A robot that works in slurry needs a removable cover over its hatch, tight to IP68. 300 a year. Datum: hatch centre, x forward, mm.

- Below it is a flat frame, 628 by 380 outside and 558 by 302 inside, with M6 threads at x 0, ±125 and ±250 on y ±165, and at y ±45 and ±135 on x ±293.
- Between them lies a sponge gasket, held at 3 mm by steel rings of 10 mm diameter round the screws.
- On top: two antennas with 16 mm studs at (-108, ±80); a cable gland and a vent, both M12, at (107, -14) and (107, 22); a camera with M4 screws from below at (144, ±25) and (209, ±25).
- A camera guard and a hand grip are also fixed on top, without piercing it. The guard stands on feet at y ±71, from x 68 to 126, and may be pressed down with 200 N at x 262.

A flat plate seals best on a flat frame, so the lid is 3 mm stainless 304, laser-cut with all its holes. Stainless also takes weld studs, which hold the guard and the grip without more holes to seal.

It has the frame's full outline, 628 by 380 mm, so it covers the whole gasket. The screws are at most 125 mm apart, and the steel rings set the squeeze, so the plate is not pulled into waves by overtightening. The 18 screw holes are 7 mm for M6. The extra play takes up errors over a welded frame of this length.

The 200 N acts 136 mm ahead of the guard's feet, so it tips them with 200 × 0.136 = 27 N m, which the plate takes in bending. At 3 mm the plate weighs under 6 kg and is easy to lift off. Its bow under the guard has to be tested on the first robot.

The antenna holes are 16.5 mm and the gland and vent holes 12.3 mm, close to their threads so that the seals have metal under them.

The part in build123d (millimetres):

```python
"""Lid. The origin lies 64 mm ahead of the hatch centre, which is at x = -64 here; z = 0 is the underside."""

from build123d import *

TAIL_X = -374
STEP_X = 246
CLEAR = {3: 3.4, 4: 4.5, 5: 5.5, 6: 6.6, 8: 9, 10: 11}  # ISO 273 medium
LID_X, LID_L, LID_W, LID_T = (TAIL_X + STEP_X) / 2, 628, 380, 3
LID_HOLE = 7
LID_SCREWS = [(125 * k, y) for y in (165, -165) for k in range(-2, 3)] + [(x, 90 * (k - 1.5)) for x in (293, -293) for k in range(4)]
DOME_X = -172
DOME_Y = 80
DOME_STUD = 16
CAMERA_X = 65
CAMERA_SCREWS = [(x, y) for x in (15, 80) for y in (25, -25)]
PORT_X, GLAND_Y, VENT_Y = 43, -14, 22

with BuildPart() as part:
    with BuildSketch():
        with Locations((LID_X, 0)):
            RectangleRounded(LID_L, LID_W, 4)
            with Locations(*LID_SCREWS):
                Circle(LID_HOLE / 2, mode=Mode.SUBTRACT)
        with Locations((DOME_X, DOME_Y), (DOME_X, -DOME_Y)):
            Circle(DOME_STUD / 2 + 0.25, mode=Mode.SUBTRACT)
        with Locations((PORT_X, GLAND_Y), (PORT_X, VENT_Y)):
            Circle(12.3 / 2, mode=Mode.SUBTRACT)
        with Locations(*[(CAMERA_X + x, y) for x, y in CAMERA_SCREWS]):
            Circle(CLEAR[4] / 2, mode=Mode.SUBTRACT)
    extrude(amount=LID_T)

result = part.part
```
